A toy's spring motor is paced by a fast escapement, and one gear piece must speed the drive up on the way there. It is driven by a cast zinc wheel of 36 teeth, 9.2 mm away, and drives a nylon pinion of 10 teeth, 7.4 mm away. All teeth have module 0.4 and 20 degrees; the zinc wheel is shifted by −0.35 module and the nylon pinion by +0.35.

From the motor's middle plane, the driver lies from 3.65 to 4.55 mm and the driven pinion from 1.3 to 3.35 mm. Above that pinion, on the same axis, a star wheel of 4.5 mm radius turns. A large gear of 9.1 mm radius lies from 1.43 to 2.43 mm, with its axis 15.7 mm away. The piece is fixed on a 1.5 mm knurled shaft with a collar at 4.55 mm. It turns at 135 rpm and takes 3.2 N on a tooth at worst; 50,000 a year.

The distances give 10 teeth on the driven side (0.4 × 46/2 = 9.2 mm) and 27 on the driving side (0.4 × 37/2 = 7.4 mm). Their profile shifts oppose those of their mates, which thickens the small pinion's roots.

Both gears are one acetal moulding, so no torque has to pass through a joint between them. Acetal runs well against zinc and nylon.

The 27-tooth wheel is 0.9 mm thick and lies from 1.55 to 2.45 mm. There it meets the nylon pinion below the star wheel and clears the large gear by about 0.9 mm at the rim. The 10-tooth pinion runs on up to the collar.

A pinion this small has only 0.8 mm between bore and tooth root, and a press fit could split it. So its bore is 1.6 mm and stands clear of the knurl. The grip comes from the wheel and a 3.6 mm hub, 1.5 mm long, on its far side, both bored 0.03 mm under the shaft. A short cone joins the two bores.

The model, in FreeCAD:

```python
"""Third wheel. Speeds the escape wheel up, so that a small pallet can hold the pace."""

from math import acos, cos, degrees, pi, radians, sin, tan
import FreeCAD as App
import Part
from FreeCAD import Vector

FIT = 0.03                  # interference on knurls, flats and squares
PIVOT_PLAY = 0.1            # added to the shaft's diameter for the pinion's loose bore
END_PLAY = 0.15             # at each end
LEAD_IN = 0.3               # chamfer of shaft ends and bores
MOTOR_Y = 5.1
PIN_D = 1.5
COLLAR = (2.4, 0.4)
MODULE = 0.4
PRESSURE = 20
BACKLASH = 0.05
SHIFT = 0.35
PINION_TEETH = 10
THIRD_TEETH = 27
WHEEL_T = 0.9
GEAR_HUB = (3.6, 1.5)
THIRD_LEVEL = 1.55


def polar(radius, angle):
    return Vector(radius * cos(radians(angle)), radius * sin(radians(angle)), 0)


INSIDE = MOTOR_Y - END_PLAY
COLLAR_LEVEL = INSIDE - COLLAR[1]       # every wheel is pressed up to the collar of its shaft


def teeth(count, shift):
    """An involute spur wheel with round roots, and a tooth on +x."""
    pitch = MODULE * count / 2
    base, root, tip = pitch * cos(radians(PRESSURE)), pitch - MODULE * (1.35 - shift), pitch + MODULE * min(1.1 + shift, 1.2)
    involute = lambda r: tan(acos(base / r)) - acos(base / r)
    half = lambda r: degrees((MODULE * (pi / 2 + 2 * shift * tan(radians(PRESSURE))) - BACKLASH) / (2 * pitch) + involute(pitch) - involute(r))
    flank = [base, base + (tip - base) / 3, tip]
    edges = []
    for k in range(count):
        middle = 360 * k / count
        rising = [polar(r, middle - half(r)) for r in flank]
        falling = [polar(r, middle + half(r)) for r in reversed(flank)]
        edges += [
            Part.Arc(*rising).toShape(),
            Part.LineSegment(rising[-1], falling[0]).toShape(),
            Part.Arc(*falling).toShape(),
            Part.Arc(falling[-1], polar(root, middle + 180 / count), polar(base, middle + 360 / count - half(base))).toShape(),
        ]
    return Part.Face(Part.Wire(edges))


GEAR_BORE = PIN_D - FIT
LOOSE_BORE = PIN_D + PIVOT_PLAY     # a small plastic pinion stands clear of the knurl; the hub or wheel beside it takes the press fit


def layer(outline, low, high):
    return outline.translated(Vector(0, 0, low)).extrude(Vector(0, 0, high - low))


hub_level = THIRD_LEVEL - GEAR_HUB[1]
pinion_level = THIRD_LEVEL + WHEEL_T
loose_level = pinion_level + LEAD_IN

wheel = layer(teeth(THIRD_TEETH, -SHIFT), THIRD_LEVEL, pinion_level)
pinion = layer(teeth(PINION_TEETH, SHIFT), pinion_level, COLLAR_LEVEL)
hub = Part.makeCylinder(GEAR_HUB[0] / 2, GEAR_HUB[1], Vector(0, 0, hub_level))

# press fit through hub and wheel, then a cone that opens into the pinion's loose bore
bore = Part.makeCylinder(GEAR_BORE / 2, pinion_level - hub_level, Vector(0, 0, hub_level)).multiFuse([
    Part.makeCone(GEAR_BORE / 2, LOOSE_BORE / 2, LEAD_IN, Vector(0, 0, pinion_level)),
    Part.makeCylinder(LOOSE_BORE / 2, COLLAR_LEVEL - loose_level, Vector(0, 0, loose_level)),
])

result = wheel.multiFuse([pinion, hub]).cut(bore).removeSplitter()
Part.show(result)
```
